- Carries liquid and holds up the nozzles on a vineyard robot's fixed side arm; two lie end to end.
- Datum: mouth of the inner fitting's socket. The next socket faces it, 132 mm away.
- Each socket: M12 x 1 for 13 mm, then a smooth 10 mm bore to 22 mm deep.
- Nozzles must end up pointing straight down, wherever the threads happen to stop, and stay there.
- Two nylon clamps, 20 mm wide with a 12 mm bore, grip the inner tube 22 and 57 mm from the datum.
- 3.2 l/min at 3 bar, 4 bar at most.
- A branch may push with 50 N at the last nozzle, 279 mm beyond the inner tube's outer socket mouth.
- Copper and lime residues. 100 a year.

A nozzle that must stop at any angle can't seal on a tightened thread. So each end has a smooth 10 mm pilot, 8 mm long, with a groove for an 8 x 1 mm O-ring, which seals in the socket's bore whatever the angle. An M12 jam nut then locks the thread.

The tube is 172 mm long: 132 mm between the mouths and 20 mm into each socket, 2 mm short of the bottom. The thread is 20 mm long, for 12 mm in the socket, 6 mm of nut and 2 mm spare.

It is turned from 316 tube, 12 mm outside with a 6 mm bore, because the residues would pit aluminium. The weakest place is the thread's root just outside the nut. There 50 N × 285 mm / 112 mm³ gives 127 MPa, against about 205 MPa at yield. The middle stays plain and 12 mm thick for the clamps, and is powder-coated.

CAD program (build123d, mm):

```python
"""Boom tube. z = 0 is the tip of one end, 20 mm inside its socket, so the brief's datum lies at z = 20."""

from build123d import *

BOOM_D = 12
BOOM_BORE = 6
BOOM_PILOT = (10, 8)
O_GROOVE = (8.4, 1.4, 1.5)
TUBE_L = 172


def outline(points, radius=0, plane=Plane.XY):
    """A closed polygon with one corner radius, or one for each corner."""
    with BuildSketch(plane) as sketch:
        with BuildLine():
            if radius:
                FilletPolyline(*points, radius=radius, close=True)
            else:
                Polyline(*points, close=True)
        make_face()
    return sketch.sketch


def half(*points):
    """Half of a turned piece's section, as (radius, z)."""
    return outline(points, plane=Plane.XZ)


def boom_end(tip, way):
    """The outer profile of a male end, from its tip: a pilot with the O-ring's groove, then the thread."""
    pilot, (floor, width, land), r = BOOM_PILOT[0] / 2 - 0.05, O_GROOVE, BOOM_D / 2
    profile = [(BOOM_BORE / 2, 0), (pilot - 0.4, 0), (pilot, 0.4), (pilot, land), (floor / 2, land), (floor / 2, land + width), (pilot, land + width),
               (pilot, BOOM_PILOT[1]), (r - 0.7, BOOM_PILOT[1]), (r, BOOM_PILOT[1] + 0.7)]
    return [(radius, tip + way * z) for radius, z in profile]


with BuildPart() as tube:
    revolve(half(*boom_end(0, 1), *boom_end(TUBE_L, -1)[::-1]), Axis.Z)

result = tube.part
```
